Between a lens tube and a laser scanner in a microscope, this part sets the distance and carries the scanner. Taking the tube's end face as datum, the tube has an M32 x 0.75 inside thread 7.5 mm deep, and the scanner's mounting face, with an inside C-mount thread (1 inch x 32 threads per inch, 6 mm deep), must stand 19 mm away on the same axis. The scanner weighs about 0.7 kg with its centre of mass some 95 mm beyond its face, the light needs a clear way 18 mm wide, and 80 pieces a year go into instruments used in ordinary lab air.

Everything here lies on one axis, so the part is turned from 6061-T6 and anodised black, which also keeps stray light down. The tube's thread and the bore are cut in one chucking, the C-mount in soft jaws.

A 38 mm barrel, 19 mm long between its shoulders, sets the distance. The shoulders are wider than both threads, so the faces square the scanner and the threads only pull.

The threads are 7 and 4 mm long, each with a relief at its root so that the shoulder seats. A 20 mm bore clears the light by 1 mm all round.

The scanner's overhang gives 0.7 x 9.81 x 0.095 = 0.65 N m. At the C-mount's relief, 24.2 mm outside and 20 mm inside, that is under 1 MPa.

The model, in build123d:

```python
"""Scanner nose."""

from build123d import *

C_MOUNT = 25.4
C_LENGTH = 4
TUBE_THREAD = 32
NOSE_D = 38
SCANNER_NOSE_L = 19


def turned(profile):
    """Revolves (diameter, z) corners about z."""
    with BuildSketch(Plane.XZ) as section:
        Polygon(*[(d / 2, z) for d, z in profile], align=None)
    revolve(section.sketch, Axis.Z)


def barrel(d, start, end):
    return [(d - 1, start), (d, start + 0.5), (d, end - 0.5), (d - 1, end)]


def male_thread(d, z, way, length):
    """The corners of a relief and a thread, from the shoulder at z to the tip."""
    return [(d - 1.2, z), (d - 1.2, z + way * 1.2), (d, z + way * 1.2), (d, z + way * (length - 0.5)), (d - 1, z + way * length)]


def nose_profile(length):
    return [(20, -7), *male_thread(TUBE_THREAD, 0, -1, 7)[::-1], *barrel(NOSE_D, 0, length), *male_thread(C_MOUNT, length, 1, C_LENGTH), (20, length + C_LENGTH)]


profile = nose_profile(SCANNER_NOSE_L)

with BuildPart() as piece:
    turned(profile)

result = piece.part
```
